Expansion cards enter a server from above, and their bracket tabs pass out through a window in the rear panel onto a shelf. The window must be closed afterwards without stopping the exhaust air.

Datum: the window's left end and the shelf's top, on the panel's outer face, in mm. Left and right are as seen from the server's front, and x runs to the right.

- The window is 137 long and 17 high above the shelf.
- Bracket tabs 0.8 thick lie on the shelf. Their screw heads begin 3.6 out from the panel.
- M3 threads in the panel are at x = -4.5 and 141, z = 9.
- The panel is free from x = -12 to 150 and up to z = 25.
- The part comes off with a hex key when cards are changed, with the power off. It carries no load beyond a light tug on a card.
- Volume: 2,000 a year.

Nothing here needs depth, so the part is a flat plate of 1 mm galvanised steel, laser-cut with no bends. It measures 156 x 22.5 mm and overlaps the window at both ends, where two 3.4 mm holes take the M3 screws.

Its lower edge is 2 mm above the shelf. That leaves 1.2 mm over the bracket tabs, so the plate goes on after the cards are screwed down and still stops a loose tab from lifting far. At 1 mm thick it stays well inside the screw heads.

For the exhaust, eighteen columns at 7.2 mm pitch each have a 5 x 11 mm slot and a 5 mm hole, alternately one above the other. Webs of about 2 mm remain. The openings above the window's top edge lie against solid panel and pass no air; they only continue the pattern.

CAD program (CadQuery, mm):

```python
"""Card retainer, drawn where it stands in the server.

x = 0 is the server's middle, y = 0 its front face and z = 0 its underside.
The brief's datum is at (-201, 965, 137).
"""

import cadquery as cq

LENGTH = 965
T = 1
SCREW_HOLE = 3.4
RETAINER_SCREWS = [(-60, 146), (-205.5, 146)]


def grid(us, vs):
    return [(u, v) for u in us for v in vs]


def steps(first, pitch, count):
    return [first + n * pitch for n in range(count)]


columns = steps(-72, -7.2, 18)
sheet = cq.Workplane("XZ", origin=(0, LENGTH, 0))

slots = (
    sheet.pushPoints(grid(columns[::2], [153.5]) + grid(columns[1::2], [146.5]))
    .slot2D(11, 5, 90)
    .extrude(-T)
)
holes = (
    sheet.pushPoints(grid(columns[::2], [143.5]) + grid(columns[1::2], [156.5]))
    .circle(5 / 2)
    .extrude(-T)
)
screws = sheet.pushPoints(RETAINER_SCREWS).circle(SCREW_HOLE / 2).extrude(-T)

retainer = (
    sheet.center(-132.75, 150.25)
    .rect(156, 22.5)
    .extrude(-T)
    .edges("|Y")
    .fillet(2)
    .cut(slots)
    .cut(holes)
    .cut(screws)
)

result = retainer
```
